Under the valve body of an air regulator, this cover closes the supply chamber, guides the supply poppet and carries the unit, under 1 kg, on a bracket with M3 screws on 37 × 39 mm. Taking the joint face and valve axis as datum, the poppet's 12.95 mm skirt ends 2.2 mm below the joint when shut and drops 2.3 mm more, which brings its wider head down to 5.2 mm above the joint; the skirt slides in a 13 × 1.5 O-ring, and its 10 mm spring (14 to 20 N) needs a seat 5 mm below the joint. The body offers a 26 mm chamber with a 26 × 1.5 O-ring, M4 threads on 30 × 23 mm and a saddle 47 mm wide between flanks that reach 4 mm below the joint; pressure is 1.0 MPa, proof 1.5, and we build 10,000 a year.

The poppet needs a true bore square to the joint face, so the cover is die-cast in A380, then faced, bored and drilled in one set-up.

The plate is 46 × 50 mm and 7 mm thick, so the bracket clears the body's flanks by 3 mm. A guide 19 mm across rises 4.7 mm into the chamber, which stops 0.5 mm short of the poppet's head at full travel. Its 13 mm bore holds 6.9 mm of skirt when the poppet is shut. The O-ring groove is 15.65 mm across, which squeezes the ring by only 10% and keeps drag low.

At proof pressure the 29 mm seal recess lifts with 660 × 1.5 = 990 N, or 250 N on each M4 screw. The screw heads sit in a recess 3.5 mm deep, clear of the bracket. Ribs 3 mm wide cross the recess, and full-height lands carry the bracket threads.

The model, in CadQuery:

```python
"""Bottom cover. Heights run up the valve axis from the underside, so the joint face is at z = 7."""

from math import radians, tan
import cadquery as cq

BOTTOM_H = 7
STOCK = 0.4
CAST_WALL = 3
CORE_DRAFT = 3
M3 = (3, 0.5, 2.5)
M4_CLEAR = 4.5
POPPET_RING = (13, 1.5)
SLIDING_GLAND = 0.9
PLATE = 68
SUPPLY_SEAT = 17
BOTTOM, BOTTOM_R, BRACKET_PITCH = (46, 50), 4, (37, 39)
BOTTOM_PITCH = (30, 23)
BOTTOM_RECESS = 3.5
SEAT_BITE = 0.2
GUIDE_D, GUIDE_MOUTH, GUIDE_OUTSIDE, GUIDE_DEPTH, RUNNING = 13, 13.3, 19, 9.7, 0.05
SKIRT_D = GUIDE_D - RUNNING
POCKET_FLOOR = 2.7
GUIDE_GROOVE_D, GUIDE_GROOVE_W, GUIDE_GROOVE_Z = SKIRT_D + 2 * SLIDING_GLAND * POPPET_RING[1], 2, 3.4  # under the guide's mouth
SPRING_L = 12.5
SUPPLY_FACE = SUPPLY_SEAT + SEAT_BITE
SUPPLY_FLOOR = SUPPLY_FACE - POCKET_FLOOR - SPRING_L
SIDES = (-1, 1)


def corners(dx, dy):
    return [(i * dx / 2, j * dy / 2) for i in SIDES for j in SIDES]


BOTTOM_SCREWS = corners(*BOTTOM_PITCH)
BRACKET_HOLES = corners(*BRACKET_PITCH)


def slope(length, degrees):
    return length * tan(radians(degrees))


def above(z):
    return cq.Workplane("XY", origin=(0, 0, z))


def below(z):
    return cq.Workplane(cq.Plane((0, 0, z), (1, 0, 0), (0, 0, -1)))


def poppet_guide(top):
    """A bore for the poppet's skirt, with the groove of its O-ring between two lands."""
    r = GUIDE_D / 2
    groove = top - GUIDE_GROOVE_Z
    return (
        cq.Workplane("XZ")
        .polyline([
            (0, top - GUIDE_DEPTH),
            (r, top - GUIDE_DEPTH),
            (r, groove - GUIDE_GROOVE_W / 2),
            (GUIDE_GROOVE_D / 2, groove - GUIDE_GROOVE_W / 2),
            (GUIDE_GROOVE_D / 2, groove + GUIDE_GROOVE_W / 2),
            (r, groove + GUIDE_GROOVE_W / 2),
            (r, top - slope((GUIDE_MOUTH - GUIDE_D) / 2, 60)),
            (GUIDE_MOUTH / 2, top),
            (0, top),
        ])
        .close()
        .revolve(360, (0, 0), (0, 1))
    )


def core_out(sketch, depth, radius):
    """Drafted cores with rounded floors."""
    return (
        cq.Workplane("XY")
        .placeSketch(sketch)
        .extrude(depth, taper=CORE_DRAFT)
        .faces(">Z")
        .edges()
        .fillet(radius)
    )


def make_bottom_cover_casting():
    outline = cq.Sketch().rect(*BOTTOM).vertices().fillet(BOTTOM_R)
    cover = (
        below(BOTTOM_H + STOCK)
        .placeSketch(outline)
        .extrude(BOTTOM_H + STOCK, taper=2)
        .faces("<Z")
        .edges()
        .fillet(0.8)
    )
    recess = (  # takes the screw heads
        cq.Sketch()
        .rect(BOTTOM[0] - 5, BOTTOM[1] - 5)
        .push(BRACKET_HOLES)
        .rect(2 * CAST_WALL + 1, 2 * CAST_WALL + 1, mode="s")
        .reset()
        .rect(CAST_WALL, BOTTOM[1], mode="s")
        .rect(BOTTOM[0], CAST_WALL, mode="s")
        .circle(GUIDE_OUTSIDE / 2, mode="s")
        .reset()
        .vertices()
        .fillet(1.4)
    )
    return cover.cut(core_out(recess, BOTTOM_RECESS, radius=0.8))


top = SUPPLY_FLOOR + GUIDE_DEPTH
cover = (
    make_bottom_cover_casting()
    .cut(above(BOTTOM_H).rect(PLATE, PLATE).extrude(top))
    .union(above(BOTTOM_H).circle(GUIDE_OUTSIDE / 2).extrude(top - BOTTOM_H))  # guide of the supply poppet
    .cut(poppet_guide(top))
    .cut(above(BOTTOM_H).pushPoints(BOTTOM_SCREWS).circle(M4_CLEAR / 2).extrude(-BOTTOM_H))
    .cut(above(BOTTOM_H).pushPoints(BRACKET_HOLES).circle(M3[0] / 2).extrude(-BOTTOM_H))
)

result = cover
```
